This leg carries one castor of a medical stand and reaches under the patient's bed.

Datum: the point where its centre line meets that of a second leg, at floor level.
- The second leg is 25 mm wide and 50 high, and leaves at 73° in plan.
- A deck plate rests on both legs, its underside 117 mm up. It covers about the first 115 mm of this leg.
- A round bush, 15.9 mm in diameter, stands upright 610 mm out and holds the castor, whose mounting face is 67 mm up.
- Bed frames start 150 mm above the floor.
- When the stand is about to tip, this castor can carry nearly all its weight, 350 N.
- It is wiped with disinfectant and knocked by shoes and bed wheels.
- 150 a year.

Deck and castor leave 50 mm of height, and the second leg is 25 wide. Flat steel tube of 50 x 25 x 2.5, stood on edge, fills both.

At the deck's edge the castor's 350 N acts on 495 mm, so 173 N·m. With a section modulus of 4,060 mm³, rounded corners counted, that is 43 MPa, and the castor end gives by about 0.7 mm. S235 is ample and welds easily.

The tube is sawn to length with one mitre. Half of 73° is 36.5°, so the cut lies 36.5° to the leg's axis, and two equal widths close on each other without a gap for the weld. The leg measures 635 mm on its centre line.

One 16 mm hole goes through top and bottom for the bush, 25 mm short of the end. It leaves 4.5 mm of the width on each side, where the bending moment has run out. Powder coat follows once the base is welded.

The part in build123d (millimetres):

```python
"""Front long leg. The origin is at the tube's mid-height, 92 mm above the datum on the floor; x runs out to the castor."""

import math
from build123d import *

CASTOR_INSET = 25
LEG_WIDTH, LEG_HEIGHT, LEG_WALL, LEG_CORNER = 25, 50, 2.5, 4
LONG_LEG = 635
LEG_SPLAY = 22
FRONT_SPLAY = 85
CASTOR_BUSH = 16
FRONT_MITRE = (LEG_SPLAY + FRONT_SPLAY) / 2
BASE = (Align.CENTER, Align.CENTER, Align.MIN)
NZ = (0, 0, -1)


def polar(radius, angle):
    return radius * math.cos(math.radians(angle)), radius * math.sin(math.radians(angle))


def seat(at, way):
    """The place whose z axis points along way."""
    return Plane(at, z_dir=way).location


def side(x):
    return Plane.YZ.offset(x)


def round_bar(at, way, d, length, mode=Mode.ADD):
    with Locations(seat(at, way)):
        Cylinder(d / 2, length, align=BASE, mode=mode)


def hole(at, way, d, depth, lead=0):
    """A hole from at along way, with a 45 degree lead-in or countersink."""
    round_bar(at, way, d, depth, Mode.SUBTRACT)
    if lead:
        with Locations(seat(at, way)):
            Cone(d / 2 + lead, d / 2, lead, align=BASE, mode=Mode.SUBTRACT)


def tube_section(width, height, wall, corner, plane):
    with BuildSketch(plane) as sketch:
        RectangleRounded(width, height, corner)
        RectangleRounded(width - 2 * wall, height - 2 * wall, corner - wall, mode=Mode.SUBTRACT)
    return sketch.sketch


length = LONG_LEG
mitre = FRONT_MITRE

with BuildPart() as part:
    extrude(tube_section(LEG_WIDTH, LEG_HEIGHT, LEG_WALL, LEG_CORNER, side(-LEG_WIDTH)), length + LEG_WIDTH)
    split(bisect_by=Plane((0, 0, 0), z_dir=(*polar(1, -mitre), 0)))
    hole((length - CASTOR_INSET, 0, LEG_HEIGHT / 2), NZ, CASTOR_BUSH, LEG_HEIGHT)

result = part.part
```
